Design the lid for a hand hole in the floor of a drone's sheet-metal body. Fitters reach the main switch through this hole.
- The hole is 120 x 96 mm with 20 mm corner radii. All positions count from its centre.
- Four M4 threads stand in the floor at 69 mm lengthwise and 38 mm crosswise, on each side.
- The lid lies against the floor's outside, within 200 x 125 mm, clear of rivets and lifting eyes.
- The body isn't sealed: rain that gets in must run out here, at the lowest place.
- The lid carries no load except knocks in handling.
- Yearly need: 300.

With no load to carry, a flat plate will do, and laser cutting needs no tool for 300 a year. I use 1.9 mm 5052-H32, which resists weather well, with a powder coat.

At 156 x 112 mm the plate overlaps the hole by 18 mm at the ends, where the screws sit, and by 8 mm along the sides. The screw holes are 4.5 mm, for M4 with some play, and their centres lie 9 mm from the plate's ends. The corners are rounded to 14 mm, so they don't catch hands or straps. One 5 mm hole in the middle drains the bay.

The model, in build123d:

```python
"""Bay cover."""

from build123d import *

WALL = 1.9
CLEARANCE = {3: 3.4, 4: 4.5, 5: 5.5, 6: 6.6, 8: 8.4}
BAY_COVER, BAY_SCREWS = (156, 112), [(x, y) for x in (-69, 69) for y in (-38, 38)]


def round_holes(points, d):
    with Locations(*points):
        Circle(d / 2, mode=Mode.SUBTRACT)


size = BAY_COVER
screws = BAY_SCREWS
drains = [(0, 0)]

with BuildPart() as cover:
    with BuildSketch():
        RectangleRounded(*size, 14)
        round_holes(screws, CLEARANCE[4])
        round_holes(drains, 5)
    extrude(amount=WALL)

result = cover.part
```
